- Housing of a 92 mm axial server fan: guides the air and carries the motor. 100,000 a year.
- Datum: fan axis, outlet face z = 0. Room: 37 mm along z.
- Standard outline 92 mm square; 4.4 mm holes on an 82.5 mm square through both end flanges. Mounts and rivets there grip 3.6 mm.
- Impeller: blades 85.6 mm across, z = 7.5 to 27.5; hub up to z = 29.8; 4,000 rpm, blowing toward z = 0.
- Brass bearing tube on the axis, z = 0 to 20.5: 11 mm outside up to z = 11.5, then 10; a 10 mm groove at z = 3 to 4.5.
- Circuit board: 37.4 mm disc, underside at z = 4.0, bore 14.5 with a 2.2 mm wide notch toward +x, out to radius 8.7.
- Four 1.2 mm leads, soldered at x = -15, leave on the -x side and must resist a tug.
- Solder cover: 0.1 mm film, glued flush into the outlet face; radius 10 to 17.2 mm, from 112° to 230° (from +x toward +y).
- Shock: up to 47 N on the motor.
- Warm indoor air; flame class V-0.

The frame must hold the tube true and leave the air free. I mould it in PBT-GF30 V0 round the tube, whose groove keys it in.

- **Throat:** radius 44.2 mm, drafted to 44.4, clears the blades by 1.4 to 1.6 mm up to the inlet flare, which opens round their last 1.5 mm. The barrel wall is 1.3 to 1.5 mm. At 32 mm deep, 4.5 mm remains ahead of the blades.
- **Arms:** three struts and a lead beam, 3.8 mm high, stay 3.7 mm behind the blades. They run off-centre, so a blade crosses them gradually. At 12 N each over about 32 mm, a strut sees 12 × 32 / 2 / 7.7 = 25 MPa. The solder window cuts into the lead beam's root, so that one has to be tested.
- **Leads:** the 5 mm groove takes all four side by side, two of them under a tab that reaches 2.7 mm across. At the exit, two ribs leave 2.1 mm for pairs 2.4 mm wide, and pinch them.
- **Board:** a 2 mm rib on the boss enters the notch and turns the solder pads to a window in the base.
- **Mould:** two slides form the waist between the flanges.

The model, in build123d:

```python
"""Frame."""

import math
from build123d import *

DRAFT = 1
ON_FLOOR = (Align.CENTER, Align.CENTER, Align.MIN)
CORNER = (Align.MIN, Align.MIN)
SIDE, DEPTH, CORNER_R = 92, 32, 4.5
PITCH, HOLE = 82.5, 4.4
FLANGE = 3.6  # at the holes
THROAT_R, BARREL_R, FLARE_R, LAND = 44.2, 45.7, 48.5, 1.1
OUTLET_FLARE, INLET_FLARE = 7.5, 6
BASE_R, BASE_T, BASE_RIM, STRUT_H = 18.8, 2, 1.5, 3.8
STRUT_W, STRUT_ANGLE, STRUT_DRAFT = 3.5, 43.5, 0.7
CHANNEL_AT, CHANNEL_W, CHANNEL_H, CHANNEL_WALL = 15.8, 5, 2.6, 1.1
CHANNEL_ANGLE = STRUT_ANGLE + 90
TAB_AT, TAB_L, TAB_W, TAB_T = 30.5, 6.4, 2.7, 1.2
GRIP_AT, GRIP_W = 45.5, 2.1  # two ribs pinch the leads, two by two, where they leave the frame
WINDOW_X, WINDOW_W = -12.5, 9.6  # the leads are soldered through this window
BOSS_D, BOSS_H = 14, 7
INDEX_R = 7.6
INDEX_W = 2
FILM = 0.1
COVER_R, COVER_FROM, COVER_ARC = (10, 17.2), 112, 118
BEARING_W = 4
BEARING_Z = (2.5, 16.5)
TUBE_D = 10
TUBE_FOOT_D = 11
TUBE_L = BEARING_Z[1] + BEARING_W
KEY_Z, KEY_W = 3, 1.5  # groove that keys the tube into the frame
STACK_Z = 11.5


def polar(r, angle):
    return r * math.cos(math.radians(angle)), r * math.sin(math.radians(angle))


def turned(*profile):
    """A solid of revolution about z through (radius, z) corners."""
    with BuildPart() as solid:
        with BuildSketch(Plane.XZ):
            Polygon(*profile, align=None)
        revolve(axis=Axis.Z)
    return solid.part


def waist():
    """The room round the barrel; the flanges thin toward the four sides, from a low ridge on each diagonal."""
    low = FLANGE - 1
    with BuildPart() as flanges:
        for side in (3 * SIDE, SIDE / 2):
            with BuildSketch(Plane.XY.offset(FLANGE - math.tan(math.radians(DRAFT)) * (side - PITCH) / 2)):
                Rectangle(side, side)
        loft()
        mirror(about=Plane.XY.offset(DEPTH / 2))
    with BuildPart() as room:
        add(turned((SIDE, low), (FLARE_R, low), (BARREL_R, OUTLET_FLARE), (BARREL_R, DEPTH - INLET_FLARE - 1), (FLARE_R, DEPTH - low), (SIDE, DEPTH - low)))
        add(flanges.part, mode=Mode.SUBTRACT)
    return room.part


def throat():
    """The bore that the blades run in, down to the top of the struts."""
    return turned((0, STRUT_H), (THROAT_R - 0.05, STRUT_H), (THROAT_R, OUTLET_FLARE), (THROAT_R + 0.2, DEPTH - INLET_FLARE), (0, DEPTH - INLET_FLARE))


def spider():
    """Motor base with its three struts and the beam for the leads."""
    inner, outer = (CHANNEL_AT + side * (CHANNEL_W / 2 + CHANNEL_WALL) for side in (-1, 1))
    with BuildPart() as part:
        with BuildSketch() as plan:
            Circle(BASE_R)
            with PolarLocations(0, 3, STRUT_ANGLE + 180, 270), Locations((0, BASE_R - STRUT_W - 0.1)):
                Rectangle(FLARE_R, STRUT_W, align=CORNER)
            crotches = [min(plan.vertices(), key=lambda v: v.distance_to(polar(BASE_R, STRUT_ANGLE + 90 * k + 54))) for k in (2, 3, 4)]
            fillet(crotches, 0.9)
            with Locations(Rot(0, 0, CHANNEL_ANGLE)):
                Polygon((-3, inner), (FLARE_R, inner), (FLARE_R, outer), (10, outer), (-3, BASE_R - 0.4), align=None)
            with Locations((-BASE_R - 3.5, 0)):
                Rectangle(8, WINDOW_W / 2 + CHANNEL_WALL, align=CORNER)
        extrude(amount=OUTLET_FLARE, taper=STRUT_DRAFT)
        fillet(part.faces().sort_by(Axis.Z)[-1].edges(), 0.5)
        mirror(about=Plane.XY.offset(OUTLET_FLARE / 2), mode=Mode.REPLACE)
        add(throat(), mode=Mode.SUBTRACT)
    return part.part


def channel():
    """Groove for the leads, open to the outlet face, with the ribs that grip them and the window at the board."""
    with BuildPart() as part:
        with Locations(Rot(0, 0, CHANNEL_ANGLE)):
            with Locations((9, CHANNEL_AT, 0)):
                Box(SIDE / 2, CHANNEL_W, CHANNEL_H, align=(Align.MIN, Align.CENTER, Align.MIN))
            with Locations((GRIP_AT, CHANNEL_AT, 0)), GridLocations(0, CHANNEL_W, 1, 2):
                Cylinder((CHANNEL_W - GRIP_W) / 2, CHANNEL_H, align=ON_FLOOR, mode=Mode.SUBTRACT)
        with BuildSketch():
            Polygon((-BASE_R + 2, -WINDOW_W / 2), (-BASE_R + 2, WINDOW_W / 2), (-BASE_R - 5, WINDOW_W / 2), align=None)
        extrude(amount=CHANNEL_H, dir=(0, 0, 1))
        with BuildSketch():
            with Locations((WINDOW_X, 0)):
                RectangleRounded(BASE_R + WINDOW_X + 0.3, WINDOW_W, 0.8, align=(Align.MAX, Align.CENTER))
        extrude(amount=STRUT_H, taper=DRAFT)
    return part.part


def tab_plan():
    with BuildSketch() as plan:
        with Locations(Rot(0, 0, CHANNEL_ANGLE)), Locations((TAB_AT, CHANNEL_AT - CHANNEL_W / 2)):
            Ellipse(TAB_L / 2, TAB_W)
            Rectangle(2 * TAB_L, 2 * TAB_W, align=(Align.CENTER, Align.MAX), mode=Mode.SUBTRACT)
    return plan.sketch


def dish():
    """Hollow of the motor base, under the board."""
    return turned((BOSS_D / 2, BASE_T), (BASE_R - BASE_RIM, BASE_T), (BASE_R - BASE_RIM + 0.1, STRUT_H), (BOSS_D / 2, STRUT_H))


def cover_plan(gap=0):
    with BuildSketch() as plan:
        Circle(COVER_R[1] + gap)
        Circle(COVER_R[0] - gap, mode=Mode.SUBTRACT)
        Polygon((0, 0), *(polar(2 * BASE_R, COVER_FROM - 4 * gap + k * (COVER_ARC + 8 * gap) / 2) for k in range(3)), align=None, mode=Mode.INTERSECT)
        fillet(plan.vertices(), 0.6)
    return plan.sketch


def index_plan(play=0):
    with BuildSketch() as plan:
        SlotCenterPoint((BOSS_D / 2, 0), (INDEX_R, 0), INDEX_W + play)
    return plan.sketch


def tube_blank():
    """Outside of the bearing tube."""
    foot, top = TUBE_FOOT_D / 2, TUBE_D / 2
    return turned((0, 0), (foot, 0), (foot, KEY_Z), (top, KEY_Z), (top, KEY_Z + KEY_W), (foot, KEY_Z + KEY_W), (foot, STACK_Z), (top, STACK_Z), (top, TUBE_L), (0, TUBE_L))


with BuildPart() as air:
    add(turned((0, 0), (FLARE_R, 0), (THROAT_R, OUTLET_FLARE), (THROAT_R + 0.2, DEPTH - INLET_FLARE), (FLARE_R, DEPTH), (0, DEPTH)))
    for z, size in ((0, SIDE - 2 * LAND), (DEPTH / 2, 2 * THROAT_R + 0.5), (DEPTH, SIDE - 2 * LAND)):
        with BuildSketch(Plane.XY.offset(z)):
            Rectangle(size, size)
    loft(ruled=True, mode=Mode.INTERSECT)  # the flares open into the corners only
    add(spider(), mode=Mode.SUBTRACT)
with BuildPart() as frame:
    with BuildSketch():
        RectangleRounded(SIDE, SIDE, CORNER_R)
        with GridLocations(PITCH, PITCH, 2, 2):
            Circle(HOLE / 2, mode=Mode.SUBTRACT)
    extrude(amount=DEPTH)
    add([waist(), air.part, dish(), channel()], mode=Mode.SUBTRACT)
    extrude(tab_plan(), STRUT_H, mode=Mode.SUBTRACT)  # the steel under the tab comes through here
    extrude(tab_plan(), TAB_T)
    extrude(cover_plan(0.1), FILM, mode=Mode.SUBTRACT)
    add(turned((0, BASE_T), (BOSS_D / 2, BASE_T), (BOSS_D / 2, STRUT_H), (BOSS_D / 2 - 0.1, BOSS_H), (0, BOSS_H)))
    with BuildSketch(Plane.XY.offset(BASE_T)):
        add(index_plan())
    extrude(amount=BOSS_H - BASE_T, taper=DRAFT / 2)
    add(tube_blank(), mode=Mode.SUBTRACT)

result = frame.part
```
